- The turning face of a robot joint, to which the moving link bolts. Datum: front face of the planet carrier, forward positive.
- Carrier: 30 mm across, with a 13 mm centre bore 4.8 mm deep; M3 threads on a 25 mm circle at 30, 150 and 270°; 4.02 mm dowel holes on a 20.7 mm circle at 90, 210 and 330°.
- Round the carrier is a bearing, level with the datum. Its inner ring, 30 to 32.2 mm, must be pressed back; its outer ring and seal mustn't be touched.
- A fixed 35 mm bore surrounds the flange up to +3 mm. The link's face must lie at least 1 mm ahead of that.
- A 3 × 10 × 4 bearing for the sun gear's tip sits centred on the datum plane.
- Link: six M3 screws on the 25 mm circle from 0°, and the same three 4 mm dowels.
- Peak 15 N m torque, 15 N m tilt.
- 1,500 a year.

Torque and tilt take separate paths. Three dowels pass right through and carry 15 / 0.01035 / 3 = 483 N each, about 29 MPa in the aluminium. Their holes are 3.98 mm, a press fit here, so the dowels stay with the flange.

The flange is turned from 6061, 34 mm across and 4.2 mm thick, which puts the link's face 1.2 mm ahead of the fixed ring. At the back only a 31.6 mm land touches the bearing's inner ring; outside it the face is relieved by 0.3 mm.

Three M3 screws hold it to the carrier in counterbores 3 mm deep, which keep the heads level with the face. Tilt pulls 800 N on each, and the 1.2 mm left under a head sees about 39 MPa in shear. That is the thinnest place.

A 12.96 mm boss centres the flange in the carrier and gives the small bearing its seat. A 9 mm bore ahead of the seat forms its stop.

CAD program (build123d, mm):

```python
"""Output flange."""

import math
from build123d import *

COVER_RIM, SLEEVE_L, PLATE_RIM, HOUSING_L, CAP_T = 1.5, 40.5, 2.5, 23.5, 4
FLANGE_D, FLANGE_PROUD, FLANGE_EDGE = 34, 1.2, 0.5
LOAD_PCD, LOAD_HOLES, LOAD_THREAD = 25, 6, 3  # face for the moving link: 6 x M3
DOWEL_PCD = 20.7
DOWEL_D = 4
CENTRE_BORE, CENTRE_MOUTH, CENTRE_SINK = 9, 12, 0.8
FLANGE_CLEAR, FLANGE_CBORE, FLANGE_CBORE_DEPTH = 3.2, 6, 3  # for ISO 4762 M3
EDGE, LEAD = 0.2, 0.3  # broken edge, lead-in chamfer
SLIP = 0.04
PIN_PRESS = 0.02
SEAT_PRESS = 0.01
CENTRE_BEARING = (3, 10, 4)  # 623-2RS
ROTOR_BEARING = (8, 12, 3.5)
NEEDLE_BEARING = NEEDLE_BEARING_BORE, NEEDLE_BEARING_OD, NEEDLE_BEARING_L = 4, 8, 8  # HK0408: its cup is the raceway; 520 N at peak, of a static rating of 1370 N
CAP_SEAT = 1
INNER_SHOULDER_D = 31.6
SHOULDER_RELIEF = 0.3
CENTRE_SEAT_D, CUP_SEAT_D, ROTOR_SEAT_D = (size[1] - SEAT_PRESS for size in (CENTRE_BEARING, NEEDLE_BEARING, ROTOR_BEARING))
PLANETS = 3
FLANGE_BOSS_D = 13
FLANGE_BOSS_L = 2.2
Z_SLEEVE = COVER_RIM
Z_PLATE = Z_SLEEVE + SLEEVE_L
Z_HOUSING = Z_PLATE + PLATE_RIM
Z_CAP = Z_HOUSING + HOUSING_L
Z_OUTPUT = Z_CAP + CAP_T + FLANGE_PROUD
Z_FLANGE = Z_CAP + CAP_SEAT
FLANGE_T = Z_OUTPUT - Z_FLANGE


def spaced(count, start=0):
    return [start + k * 360 / count for k in range(count)]


def polar(radius, angle):
    return radius * math.cos(math.radians(angle)), radius * math.sin(math.radians(angle))


def on_circle(diameter, angles):
    return [polar(diameter / 2, a) for a in angles]


LOAD_AT = on_circle(LOAD_PCD, spaced(LOAD_HOLES))
FLANGE_SCREWS_AT = on_circle(LOAD_PCD, spaced(PLANETS, 30))
DOWELS_AT = on_circle(DOWEL_PCD, spaced(PLANETS, 90))
CENTRE_SEAT = CENTRE_BEARING[2] / 2
FLANGE_OUTLINE = [(CENTRE_SEAT_D, -FLANGE_BOSS_L, LEAD), (FLANGE_BOSS_D - SLIP, -FLANGE_BOSS_L, LEAD), (FLANGE_BOSS_D - SLIP, 0), (INNER_SHOULDER_D, 0),
                  (INNER_SHOULDER_D, SHOULDER_RELIEF), (FLANGE_D, SHOULDER_RELIEF), (FLANGE_D, FLANGE_T, FLANGE_EDGE), (CENTRE_MOUTH, FLANGE_T),
                  (CENTRE_BORE, FLANGE_T - CENTRE_SINK), (CENTRE_BORE, CENTRE_SEAT), (CENTRE_SEAT_D, CENTRE_SEAT)]


def chamfered(outline):
    """The outline as (radius, height) points, with its chamfers cut."""
    corners, points = [Vector(c[0] / 2, c[1]) for c in outline], []
    for k, corner in enumerate(corners):
        if len(outline[k]) > 2:
            points += [corner + (corners[(k + step) % len(corners)] - corner).normalized() * outline[k][2] for step in (-1, 1)]
        else:
            points.append(corner)
    return [(p.X, p.Y) for p in points]


def half_section(outline):
    with BuildSketch(Plane.XZ) as section:
        Polygon(*chamfered(outline), align=None)
    return section.sketch


def at_height(points, z):
    return [(x, y, z) for x, y in points]


def pin_hole(d, depth=None):
    CounterSinkHole(d / 2, d / 2 + LEAD, depth=depth, counter_sink_angle=90)


with BuildPart() as flange:
    revolve(half_section(FLANGE_OUTLINE), Axis.Z)
    with Locations(*at_height(LOAD_AT, FLANGE_T)):
        CounterSinkHole(LOAD_THREAD / 2, LOAD_THREAD / 2 + EDGE, counter_sink_angle=90)
    with Locations(*at_height(DOWELS_AT, FLANGE_T)):
        pin_hole(DOWEL_D - PIN_PRESS)
    with Locations(*at_height(FLANGE_SCREWS_AT, FLANGE_T)):
        CounterBoreHole(FLANGE_CLEAR / 2, FLANGE_CBORE / 2, FLANGE_CBORE_DEPTH)

result = flange.part
```
